- Stops heat passing between the steel door frame and the steel liner of an incubator, along the top and bottom of the door opening. It also centres the liner.
- Datum: opening-side face of the frame's flange, and the flange's rear end.
- Frame flange: 1 mm thick. The opening is 642 mm wide, and similar strips run up its sides and meet this one at square corners.
- Liner lip: 1 mm thick, its rear face level with the flange's end. Its edge stands 1.5 mm from the flange, and it runs 14.5 mm from there toward the chamber, where it bends to the rear as the liner's wall, with an inside radius of 1 mm.
- The strip is stuck on the liner, which then slides into the frame from behind.
- Foam is injected behind it and must not leak through the slit.
- Liner at 5 to 60 °C, frame at room temperature.
- 400 a year.

PVC conducts roughly a ninetieth as much heat as stainless steel and keeps its shape at 60 °C. The section is constant, so it is extruded and sawn.

The body is a flat bar, 21 x 5 mm, behind both steel edges. It covers 12.5 mm of the liner's lip, bridges the slit, and reaches 6 mm past the flange's far face, where the foam locks it.

A tongue 1 mm thick and 3 mm deep lies against the lip's edge and centres the liner to within 0.5 mm. Its leading corner on the flange side has a 0.5 mm chamfer, which guides it into the frame as the liner slides forward. A tongue as thick as the 1.5 mm slit would jam with a frame or liner a few tenths of a millimetre out of size. This one leaves 0.5 mm of play at each edge, so frame and liner may be 1 mm out between them. The designer of the side strips is asked for the same tongue, 1 mm thick and 0.5 mm clear of the flange. The bar covers the slit, but the tongue doesn't fill it, so a bead of sealant is laid on the flange's rear end before the liner slides in, to keep foam from creeping between flange and bar.

The ends are mitred at 45°. The length is 644 mm, measured at the flange's far face, so four strips close into a frame. With only 1.5 mm between the steel edges, or 1 mm where the liner sits to one side, some heat still crosses.

CAD program (CadQuery, mm):

```python
"""Short breaker strip.

x = 0 is the flange's far face, 1 mm outward from the datum face; y = 0 is the flange's rear end.
+x points away from the opening, +y to the rear.
"""

import cadquery as cq

T = 1  # the usual folded sheet; inside radii are one thickness
WIDTH = 750
JAMB = 54
OPEN_W = WIDTH - 2 * JAMB
ROOM_W = 610
LIP = 14.5
BREAKER_W, BREAKER_T, BREAKER_LAP = 15, 5, 6
PLAY = 0.5  # between tongue and flange, so that the liner slides in


def breaker_section():
    """Its tongue stands in the slit between liner and door frame, and centres the liner."""
    slit = (OPEN_W - ROOM_W) / 2 - LIP
    return (
        cq.Workplane("XY")
        .moveTo(-BREAKER_W, 0)
        .lineTo(-T - slit, 0)
        .lineTo(-T - slit, -3)
        .lineTo(-T - PLAY - 0.5, -3)
        .lineTo(-T - PLAY, -2.5)
        .lineTo(-T - PLAY, 0)
        .lineTo(BREAKER_LAP, 0)
        .lineTo(BREAKER_LAP, BREAKER_T)
        .lineTo(-BREAKER_W, BREAKER_T)
        .close()
    )


section = breaker_section()
length = OPEN_W + 2 * T

# both ends are mitred at 45 degrees
mitres = (
    cq.Workplane("XZ")
    .polyline([(-length / 2, 0), (20, -length / 2 - 20), (20, length / 2 + 20)])
    .close()
    .extrude(2 * BREAKER_T, both=True)
)

strip = section.extrude(length / 2 + 20, both=True).intersect(mitres)

result = strip
```
